On our press's hand pump, a forked lever drives an upright plunger through a pin. The eye is the piece between pin and plunger. It moves 58 mm up and down while the lever swings about 60° round it.

The datum is the end face of the plunger rod:

- Rod: 11.1 mm in diameter. An M8 stud stands 14 mm out of its end face.
- Pin: 9.94 mm in diameter, horizontal, 28 mm above the datum. It must turn freely.
- Fork: a slot 12.5 mm wide, centred on the rod.
- Gland nut: at the bottom of the stroke the eye lands on its flat top, which is 32 mm across flats with an 11.2 mm hole for the rod. This is the pump's lower stop.

A hand force of 450 N at 993 mm, against 60 mm between pivots, presses the eye down with 450 x 993/60 = 7.4 kN. Pulling up is light until the plunger's head meets its upper stop. There the lever multiplies the hand force about 25 times, so lifting with 450 N would pull the eye up with 450 x 25 = 11 kN. It works greased, in dusty air. 200 a year.

In pumping, nearly all the load is downward, from pin to rod or gland, so a flat block with a rounded top is enough. The outline is laser cut from 12 mm C45 plate; the pin hole is then reamed and the M8 thread tapped from below.

**Thickness.** Twelve millimetres leaves 0.25 mm a side in the fork and just covers the 11.1 mm rod. The pin bears with 7,400/(10 x 12) = 62 MPa, and with 11,000/(10 x 12) = 92 MPa at the upper stop. Round the M8 thread 2 mm is left each way. That will do even at the upper stop: the section there is 22 x 12 - 50 = 214 mm², and 11,000/214 = 51 MPa is little for C45.

**Width.** The gland's hole takes almost the whole thickness, so the eye has to land on it sideways. At 22 mm wide it has 5.4 mm of footing on each side of the hole. The same width leaves 6 mm beside the pin.

**Thread depth.** It is tapped 16.5 mm deep for the 14 mm stud, so the rod's face seats before the stud bottoms. The drill point stops 2 mm short of the pin hole.

CAD program (CadQuery, mm):

```python
"""Plunger eye, lying flat: Y runs up from the rod's end face at Y = 0; the rod's axis is at Z = LINK_T / 2."""

from math import radians, tan
import cadquery as cq

POINT = 1 / tan(radians(59))  # height of a drill's point for each mm of radius
M8 = (8, 1.25)
EYE_W = 22
EYE_H = 28
LINK_T = 12
PIVOT_D = 10

eye = (
    cq.Workplane("XY")
    .moveTo(-EYE_W / 2, 0)
    .lineTo(EYE_W / 2, 0)
    .lineTo(EYE_W / 2, EYE_H)
    .threePointArc((0, EYE_H + EYE_W / 2), (-EYE_W / 2, EYE_H))
    .close()
    .moveTo(0, EYE_H)
    .circle(PIVOT_D / 2)
    .extrude(LINK_T)
)

tapped_hole = (
    cq.Workplane("XY", origin=(0, 0, LINK_T / 2))
    .polyline(
        [
            (0, 0),
            (M8[0] / 2, 0),
            (M8[0] / 2, 16.5),
            (6.8 / 2, 16.5),
            (6.8 / 2, 19),
            (0, 19 + 6.8 / 2 * POINT),
        ]
    )
    .close()
    .revolve(360, (0, 0, 0), (0, 1, 0))
)

result = eye.cut(tapped_hole)
```
